- One of four seats that carry a robot's cast base on its steel stand, at the corners of a 600 mm square.
- Below: a flat 25.4 mm steel plate with an M24 thread on the pad's centre.
- Above: a levelling shim, 46 mm inside, 108 outside and 3 thick, then a machined face of 107.5 mm on the base.
- At two of the corners a locating sleeve, 44.95 mm outside and 26 long, stands on the plate and must enter the base by 11 mm.
- The bolt clamps with up to 200 kN. Tilting adds or removes 25 kN.
- The stand can't be machined after welding, yet the four seats must end up level enough for shims to finish the job.
- 1,600 a year; all four corners should take the same piece.

The sleeve fixes the height: 26 − 11 in the base − 3 of shim leaves 12 mm. A 110 mm outside diameter, less its chamfers, supports the whole 108 mm shim. The shim's ring has 7,500 mm², so 225 kN presses it at 30 MPa, which is easy for mild steel.

The pad is turned to its final size from S235 bar, because nothing can be cut later. All four are then bolted to a flat setting jig and welded to the plate last, so the jig sets their level and not the distorted stand.

The 45 mm bore gives the sleeve 0.05 mm of play. Its mouths are chamfered 0.8 mm and the outer edges 1 mm, the same on both faces, so the pad can't be fitted upside down. Corners without a sleeve use the same bore as a generous bolt hole.

CAD program (build123d, mm):

```python
"""Seat pad."""

import math
from collections import namedtuple
from build123d import *

WAYS = {"+X": Vector(1, 0, 0), "-X": Vector(-1, 0, 0), "+Y": Vector(0, 1, 0), "-Y": Vector(0, -1, 0), "+Z": Vector(0, 0, 1), "-Z": Vector(0, 0, -1)}
PITCH = {3: 0.5, 4: 0.7, 5: 0.8, 6: 1, 8: 1.25, 10: 1.5, 12: 1.75, 16: 2, 17: 1, 20: 2.5, 23: 1, 24: 3, 36: 2, 40: 1.5, 130: 2}
Turned = namedtuple("Turned", "outside bore", defaults=[()])


def steps(start, *runs, edge=0.5, way=1):
    """The corners (diameter, z) of a stepped shaft from its runs (diameter, end), with a chamfer on every outer corner but a relief's."""
    corners, reliefs = [], [k for k in range(1, len(runs) - 1) if runs[k - 1][0] > runs[k][0] < runs[k + 1][0] and way > 0]
    for k, (d, end) in enumerate(runs):
        before, after = (not 0 <= n < len(runs) or way * runs[n][0] < way * d - 2 * edge and n not in reliefs for n in (k - 1, k + 1))
        corners += [(d - 2 * way * edge, start), (d, start + edge)] if before else [(d, start)]
        corners += [(d, end - edge), (d - 2 * way * edge, end)] if after else [(d, end)]
        start = end
    return corners


def bores(start, *runs, edge=0.5):
    return steps(start, *runs, edge=edge, way=-1)


LEAD_IN = 0.8
PAD_D = 110
PAD_HEIGHT = 12
GUIDE = 45
SEAT_PAD = Turned(steps(0, (PAD_D, PAD_HEIGHT), edge=1), bores(0, (GUIDE, PAD_HEIGHT), edge=LEAD_IN))


def level(axis, at):
    """The plane across an axis, with x and y (across Z), x and z (across Y) or y and z (across X) as its own axes."""
    return {"X": Plane.YZ.offset(at), "Y": Plane.XZ.offset(-at), "Z": Plane.XY.offset(at)}[axis[-1]]


def point(axis, at, place=(0, 0)):
    return level(axis, at).from_local_coords(place)


def facing(out, at, place=(0, 0), turn=0):
    """Where a piece stands whose own z looks out of a face."""
    return Plane(point(out, at, place), WAYS["+Y" if out[1] == "X" else "+X"], WAYS[out]).location * Rot(0, 0, turn)


def outline(corners):
    """A polygon; a corner's third number is its radius."""
    turning = sum(a[0] * b[1] - b[0] * a[1] for a, b in zip(corners, corners[1:] + corners[:1]))
    with BuildSketch() as sketch:
        Polygon(*[corner[:2] for corner in corners[::1 if turning > 0 else -1]], align=None)
        for u, v, *radius in corners:
            if radius:
                fillet(sketch.vertices().sort_by_distance((u, v, 0))[0], radius[0])
    return sketch.sketch


def spun(corners, axis="Z", place=(0, 0), mode=Mode.ADD):
    """Revolves a section (radius, level) about an axis through a place."""
    with BuildPart() as feature:
        revolve(Plane.XZ * outline(corners), Axis.Z)
    add(facing("+" + axis, 0, place) * feature.part, mode=mode)


def turned(shape):
    """Revolves a turned piece between its outside and its bore."""
    inner = list(shape.bore) or [(0, shape.outside[0][1]), (0, shape.outside[-1][1])]
    spun([(d / 2, z) for d, z in dict.fromkeys(shape.outside + inner[::-1])])


def pilot_hole(cut):
    """Diameter and depth of the drill that makes a hole, or goes before its tap or reamer."""
    if cut.kind == "tap":
        return round(cut.d - PITCH[cut.d], 1), cut.depth + 2 * PITCH[cut.d]
    return (cut.d - (0.2 if cut.d < 13 else 0.5), cut.depth + 1) if cut.kind == "ream" else (cut.d, cut.depth)


def machined(*cuts, drill_point=140):
    """Takes lands, seats and holes out of the piece."""
    tools = []
    for cut in cuts:
        r, (core, deep) = cut.d / 2, pilot_hole(cut)
        tip = [(core / 2, -deep), (0, -deep - (core / 2 * math.tan(math.radians(90 - drill_point / 2)) if core <= 25 else 0))]
        section = {"land": [(0, cut.depth + 0.5), (r, cut.depth + 0.5), (r, 0), (0, 0)],
                   "seat": [(0, 0.1), (r + LEAD_IN + 0.1, 0.1), (r, -LEAD_IN), (r, -cut.depth), (0, -cut.depth)],
                   "spot": [(0, 1), (r, 1), (r, -cut.depth), (0, -cut.depth)],
                   "drill": [(0, 1), (r, 1), *tip]}.get(cut.kind, [(0, 1), (r, 1), (r, -cut.depth), (core / 2, -cut.depth), *tip])
        with BuildPart() as tool:
            revolve(Plane.XZ * outline(section), Axis.Z)
        tools += [facing(cut.out, cut.level, place) * tool.solid() for place in cut.at]
    add(tools, mode=Mode.SUBTRACT)


def lathe_piece(shape, *cuts):
    with BuildPart() as part:
        turned(shape)
        machined(*cuts)
    return part.part


result = lathe_piece(SEAT_PAD)
```
